- Ties together the inner ends of a half sunburst that springs from one side of a narrow screen panel.
- Datum: the mid-height point on the inner side of a 12 mm square upright. That side is flat from 1.5 to 10.5 mm from the fire face.
- 15 wires, 3 mm in diameter, fan out across the panel, the middle one level. Their inner ends lie at 11.25 degree steps round the datum and 43 mm from it, within 2 mm either way.
- The wires' front is 9.5 mm from the fire face; the piece lies on it and is joined to every wire and to the upright.
- The frame's front is at 12 mm. Ornaments on the wires begin 54 mm from the datum.
- Surroundings: dry, up to 150 °C.
- Two a screen, 6,000 a year.

The fan starts at the upright, so the piece is a half disc whose straight edge lies against the tube and is welded there.

Thickness follows from the seat. The wires' front is at 9.5 mm and the tube's flat ends at 10.5, so 1 mm sheet meets the flat over its full edge. Thicker sheet would overhang the rounded corner.

The radius is 47 mm. It laps the wires by 4 mm, or 2 to 6 mm once the frame's error is counted, and stays 7 mm short of the first ornaments.

It is laser-cut from DC01 and tumbled. The outline has no holes or slots, because the wires are simply laid on and tacked.

The model, in FreeCAD:

```python
"""Half hub."""

import FreeCAD as App
import Part
from FreeCAD import Vector

HALF_HUB_R = 47
HUB_T = 1

arc = Part.Arc(
    Vector(0, -HALF_HUB_R, 0),
    Vector(HALF_HUB_R, 0, 0),
    Vector(0, HALF_HUB_R, 0),
).toShape()
chord = Part.LineSegment(
    Vector(0, HALF_HUB_R, 0), Vector(0, -HALF_HUB_R, 0)
).toShape()

profile = Part.Face(Part.Wire([arc, chord]))
result = profile.extrude(Vector(0, 0, HUB_T))

Part.show(result)
```
